Needed: a part that holds a servo motor's front bearing in its aluminium flange against rearward thrust. 6,000 a year.

Datum: shaft axis and the rear face of the bearing's outer ring.
- Outer ring: 62 mm outside, with a flat rim from 54 mm outward; inside that lie the seal and turning parts. It stands 0.2 mm proud of the flange's hub.
- Three M4 screws come through the flange from the front, at radius 38, at 30°, 150° and 270°, and reach 4 mm behind the datum. No tool reaches the rear once the motor is closed.
- The stator frame's bore round it is 88 mm; potting resin begins 5.2 mm behind the datum.
- Thrust 196 N; about 95 °C.

A flat ring does the job, so it is blanked from S235 sheet and zinc plated. The 54 mm bore covers the outer ring's whole rim and stays off the seal. The outside is 87 mm, which leaves 0.5 mm a side in the frame and 3.5 mm of metal outside each thread.

The threads are in the plate itself, since there is no room for nuts behind it. At 4 mm thick they give 5.7 turns of M4, the plate ends level with the screws, and 1.2 mm stays free to the resin.

Because the bearing stands proud, the plate rests on the ring and not on the hub, so the screws clamp it. Each screw takes 65 N of thrust at about 7 mm from the ring's edge. On a 16 mm wide strip that adds 11 MPa to the stress of clamping.

Clamping is the greater load. At the usual 3 N m an M4 screw pulls about 3.75 kN, which is 615 MPa on the same strip. S235 yields at 235 MPa, so the plate would bend toward the hub. The screws are therefore tightened to 0.8 N m only, with thread-locker. Each then pulls about 1 kN, which gives 164 MPa, or 175 MPa with the thrust, and the three press the ring with 3 kN against 196 N.

CAD program (CadQuery, mm):

```python
"""Bearing retainer."""

import cadquery as cq

CLAMP_R = 38
CLAMP_ANGLE = 30
RETAINER_D, RETAINER_BORE, RETAINER_T = 87, 54, 4

result = (
    cq.Workplane("XY")
    .circle(RETAINER_D / 2)
    .circle(RETAINER_BORE / 2)
    .polarArray(CLAMP_R, CLAMP_ANGLE, 360, 3)
    .circle(4 / 2)
    .extrude(RETAINER_T)
)
```
